Please design the lower side member of a measuring machine's stand. It joins the feet of two mild-steel posts, each 150 mm square, whose facing sides are 1,020 mm apart. Take mid-length and the posts' lower ends as datum. The member's inner side lies flush with the posts' inner sides, and its underside with their lower ends.

A 50 mm square cross tie butts against the inner side 290 mm from mid-length, centred 25 mm up. It brings about 70 N from an electronics drawer. When the machine's moving part stops, about 110 N pushes along this side of the stand, and the member must help to keep the posts upright.

The finished frame is powder-coated and baked as one piece, then stands indoors. We stock square tube in 50 x 4, 100 x 5 and 150 x 5. We need 600 a year.

Strength doesn't choose the section. The tie's 70 N, 220 mm from one end, gives 70 x 220 x 800 / 1,020 = 12 N m, which is well under 1 MPa in the 100 x 5 tube. Stiffness does: the member has to stop the posts from leaning. A 100 x 5 tube has about eleven times the second moment of area of the 50 x 4. The 150 x 5 would weigh half as much again, with no load that asks for it.

The posts are mild steel, so S235 tube welds straight to them. It is sawn square to 1,020 mm, the distance between the posts, and needs no end preparation. Only its inner wall doesn't touch the posts: it faces their 10 mm corner radius, which leaves a groove 1.3 mm wide at the root and 10 mm at the surface. The welder fills that groove flush. The tie butts against a plain side, so there is nothing to cut there. Only the tie's bottom wall, 4 mm thick, faces this tube's own 10 mm corner radius, which leaves a groove 2 mm wide at the root and 10 mm at the surface. The welder fills that one too.

Welding closes both ends, and the air inside expands in the coating oven. One 6.5 mm vent, drilled in a jig at the middle of the underside, lets it out where nobody sees it.

The model, in FreeCAD:

```python
"""Low rail. It runs along y; the origin is at mid-length on the tube's axis, 50 mm above the posts' lower ends."""

import FreeCAD as App
import Part
from FreeCAD import Vector

POST_SIDE = 150
POST_WALL = 5
STAND_Y = 585
RAIL_SIDE = 100
SIDE_RAIL_L = 2 * STAND_Y - POST_SIDE


def rounded_bar(side, radius, length):
    """A square bar along y, centred on the origin, with its long edges rounded."""
    bar = Part.makeBox(side, length, side, Vector(-side / 2, -length / 2, -side / 2))
    long_edges = [e for e in bar.Edges if abs(e.Length - length) < 1e-6]
    return bar.makeFillet(radius, long_edges)


def square_tube(side, wall, length):
    outer = rounded_bar(side, 2 * wall, length)
    inner = rounded_bar(side - 2 * wall, wall, length)
    return outer.cut(inner)


rail = square_tube(RAIL_SIDE, POST_WALL, SIDE_RAIL_L)
rail = rail.cut(Part.makeCylinder(6.5 / 2, POST_WALL, Vector(0, 0, -RAIL_SIDE / 2)))  # vent

result = rail
Part.show(result)
```
